A rack full of sample wells is lowered by hand onto an instrument's tray. Your pin guides its front end; a thicker one guides the rear.

Heights are from the tray's top surface. The tray is 1.5 mm stainless sheet, open to screws from below. The seated rack has a socket over the pin, 28 mm deep, with a bore of 6.7 mm at the tray narrowing to 6.2 mm at its top. The wells enter close-fitting pockets over the last 17 mm of the rack's descent, and by then the pin must already hold the rack in line. Users will start up to 2 mm off centre.

Allow for a sideways knock of 20 N at the tip. The tray is wiped daily with 70 % ethanol. We build 600 machines a year with one of these in each.

The length follows from the order of events. Wells meet their pockets 17 mm above the seat, so the full diameter must reach higher: I keep 6 mm up to 20 mm. Above that, a 6 mm long point narrows to 2 mm and catches a rack that starts 2 mm off. The total of 26 mm leaves 2 mm under the socket's roof.

When the wells reach their pockets, the pin has about 0.33 mm a side in the socket. Seated, this shrinks to about 0.17 mm at the top of the full diameter, which lines up the wells without jamming.

It is turned from stainless 304 bar and passivated, so wiping doesn't stain it. An M3 thread, 6 mm deep in the foot, takes a screw through the tray and leaves no weld to clean. A 20 N knock at the tip gives 520 N mm on 19.9 mm³ at the tapped foot, or 26 MPa.

The model, in OpenSCAD:

```openscad
// Rack pin.

$fn = 96;

PIN_D = [6, 8];
PIN_L = 26;
PIN_POINT = 6;
PIN_TIP = 2;
PIN_THREAD = [3, 6];
THREAD_PITCH = 0.5;  // M3
eps = 0.01;

// A threaded hole's bore and its deeper core, down from z = 0.
module blind_thread(d, depth) {
    translate([0, 0, -depth])
        cylinder(d = d, h = depth + eps);
    translate([0, 0, -depth - 3 * THREAD_PITCH])
        cylinder(d = d - THREAD_PITCH, h = depth + 3 * THREAD_PITCH + eps);
}

d = PIN_D[0];

difference() {
    rotate_extrude()
        polygon([
            [0, 0],
            [d / 2, 0],
            [d / 2, PIN_L - PIN_POINT],
            [d / 2 - PIN_TIP, PIN_L],
            [0, PIN_L]
        ]);
    rotate([180, 0, 0])
        blind_thread(PIN_THREAD[0], PIN_THREAD[1]);
}
```
